- Push button of a laboratory keypad, pressed with a gloved finger.
- Datum: the panel's front face, depths measured inward.
- The panel is 4 mm thick, with a round hole of 10.4 mm for each key. Neighbouring keys are 14 mm apart.
- Behind it is a tact switch with a plunger 3.5 mm across. The plunger's end is 3 mm deep and the switch's body starts 6.5 mm deep.
- The switch clicks at 3.5 N and travels 0.25 mm.
- The key must stay in when the keypad is turned over, and be easy to find by touch.
- Seven in each keypad, 420 a year, with no money for a mould.
- Wiped with 70% ethanol.

At 420 a year without a mould, powder-printed PA12 is the sensible route, and the keys can be painted afterwards.

The key is 9.5 mm across, which leaves 0.45 mm all round in the panel's hole for print tolerance and paint. It stands 1.5 mm proud, with a 1.4 mm radius on the top edge for the finger.

A flange 11.5 mm across and 1 mm thick sits behind the panel. It is wider than the hole, so the key can't fall out, and 2.5 mm stays free between neighbours. At rest it is 0.6 mm behind the panel, so the panel never presses the switch.

A socket 3.45 mm across and 2.6 mm deep grips the 3.5 mm plunger and seats on its end. That grip is only 0.05 mm and powder printing holds about ±0.2 mm, so the socket is printed at 3.1 mm and, after painting, opened to 3.45 mm over its full depth with a flat-ended reamer. The key's foot then stops 0.9 mm above the switch's body, more than the 0.25 mm travel.

The model, in FreeCAD:

```python
"""Small key. Its foot is on z = 0, 5.6 mm behind the panel's front face, and z points outward to the finger."""

import FreeCAD as App
import Part
from FreeCAD import Vector

PANEL_T = 4
SMALL_KEY = 9.5
KEY_FOOT = PANEL_T + 1.6
KEY_SOCKET = (3.45, 2.6)  # as reamed, tight on the 3.5 plunger of a 6 x 6 tact switch; for the print file set 3.1 instead of 3.45

d = SMALL_KEY
height = KEY_FOOT + 1.5

part = Part.makeCylinder(d / 2, height)
top = [e for e in part.Edges if abs(e.CenterOfMass.z - height) < 1e-6]
part = part.makeFillet(1.4, top)
part = part.fuse(Part.makeCylinder(d / 2 + 1, 1)).removeSplitter()

socket_d, socket_depth = KEY_SOCKET
part = part.cut(Part.makeCylinder(socket_d / 2, socket_depth))

result = part
Part.show(result)
```
